A fixed tube stands on the turning axis of a robot's base, guides the cable bundle up through it and carries a gear that spins round it. Heights count from its seat in the base, a 76 mm counterbore with four M4 holes on a 58 mm circle; below the seat is a 40 mm bore, 14 mm deep. Two 40 × 52 × 7 bearings start at 11 and 51 mm, with a 33 mm spacer between their inner rings, and a 40 × 52 × 7 lip seal that turns with the robot covers 113 to 120 mm. The floor of the cable room above lies at 117 mm. The gear pushes sideways with up to 750 N near 18 mm, in a direction that does not turn with it. Grease surrounds the tube and must reach neither cables nor the base below. The bundle is 19 mm thick and twists 170° each way. 300 are needed a year.

The seal's track and the bearing seats decide the material: C45 bar, turned, then ground to 39.98 mm from the lower bearing to the top. The bearings slide on, which is allowed because the load does not travel round their inner rings.

A 32 mm bore leaves the 19 mm bundle room to twist, and a 4 mm wall. Bending is slight: 750 N × 18 mm over 3,700 mm³ is 3.6 MPa.

A 70 mm flange, 4 mm thick, takes the four screws. Above it a 44 mm shoulder sets the lower bearing at 11 mm, and a circlip groove at 58 mm keeps the upper one down. A grinding wheel cannot make a sharp inner corner at the shoulder, and the bearing's chamfer clears a radius of only 0.3 mm. So the seat has a relief groove at the shoulder, 2 mm wide and 0.2 mm deep, which leaves the bearing nearly 5 mm of its 7 mm seat. Below the flange a 13 mm spigot centres the tube, with an O-ring groove that holds the grease in. The top ends at 124 mm, 7 mm above the cable room's floor, so stray grease there does not run down the bore. The seal goes on over this end, lip first, and a 40 mm seal wants it narrowed to 37 mm. A 2 mm chamfer down to 38.4 mm would be 1.4 mm too wide, and the lip could catch and fold. So the chamfer starts at 120 mm, where the seal ends, and comes down to 37 mm at the top, at 20° to the axis.

The part in FreeCAD (millimetres):

```python
"""Cable tube. Z counts up from the underside of the base; the tube's seat, from which the brief counts, is at Z = 174."""

import math
import FreeCAD as App
import Part
from FreeCAD import Vector

CLEARANCE = {4: 4.5}
SLIP = 0.02  # comes off a spigot's radius


def ring(pcd, count):
    """Spots on a circle; they straddle the first axis."""
    return [polar(pcd / 2, 180 / count + k * 360 / count) for k in range(count)]


def polar(radius, angle):
    return radius * math.cos(math.radians(angle)), radius * math.sin(math.radians(angle))


RADIAL_DEPTH = 1.6
GROOVE_W = 3
DECK_Z = 160
TUBE_SEAT = 174
TUBE_D, TUBE_BORE, TUBE_TOP, TUBE_FLANGE, TUBE_GROOVE = 40, 32, 298, (70, 4), (37.5, 1.85)
TUBE_RING_Z, TUBE_GROUND = 167, TUBE_D - 0.02  # g6: the bearings' inner rings stand still under a steady load
TUBE_RELIEF, TUBE_LEAD = (2, 0.2, 0.4), (37, 4)  # grinding relief at the shoulder: width, depth, corner radius; lead-in for the seal's lip: end diameter, length
TUBE_TAPS = ring(58, 4)
WHEEL_Z = 185
THIN_W, UPPER_BEARING_Z = 7, 225


def band(r0, r1, z0, z1):
    """A ring about the Z axis."""
    base = Vector(0, 0, z0)
    return Part.makeCylinder(r1, z1 - z0, base).cut(Part.makeCylinder(r0, z1 - z0, base))


def tube_blank():
    r, ground, seat, (flange, thick) = TUBE_D / 2, TUBE_GROUND / 2, TUBE_SEAT, TUBE_FLANGE
    (wide, deep, corner), (tip, lead) = TUBE_RELIEF, TUBE_LEAD
    relief = ground - deep
    # (radius, level) points, from the relief's rounded corner up, down the bore and back to the corner
    points = [(relief, WHEEL_Z + corner), (relief, WHEEL_Z + wide), (ground, WHEEL_Z + wide),
              (ground, TUBE_TOP - lead), (tip / 2, TUBE_TOP), (TUBE_BORE / 2 + 1, TUBE_TOP),
              (TUBE_BORE / 2, TUBE_TOP - 1), (TUBE_BORE / 2, DECK_Z + 2),
              (TUBE_BORE / 2 + 1, DECK_Z + 1), (r - 0.5 - SLIP, DECK_Z + 1), (r - SLIP, DECK_Z + 1.5), (r - SLIP, seat),
              (flange / 2, seat), (flange / 2, seat + thick), (r + 2, seat + thick), (r + 2, WHEEL_Z),
              (relief + corner, WHEEL_Z)]
    points = [Vector(x, 0, z) for x, z in points]
    inset = corner * (1 - math.sqrt(0.5))
    arc = Part.Arc(points[-1], Vector(relief + inset, 0, WHEEL_Z + inset), points[0])
    profile = Part.Wire(Part.makePolygon(points).Edges + [arc.toShape()])
    return Part.Face(profile).revolve(Vector(0, 0, 0), Vector(0, 0, 1), 360)


tube = tube_blank()
groove_z = UPPER_BEARING_Z + THIN_W
tube = tube.cut(band(TUBE_GROOVE[0] / 2, TUBE_D, groove_z, groove_z + TUBE_GROOVE[1]))

# O-ring groove
tube = tube.cut(band(TUBE_D / 2 - RADIAL_DEPTH, TUBE_D / 2 + 1, TUBE_RING_Z - GROOVE_W / 2, TUBE_RING_Z + GROOVE_W / 2))

# clearance holes of the flange
for x, y in TUBE_TAPS:
    tube = tube.cut(Part.makeCylinder(CLEARANCE[4] / 2, TUBE_FLANGE[1] + 2, Vector(x, y, TUBE_SEAT - 1)))

result = tube
Part.show(result)
```
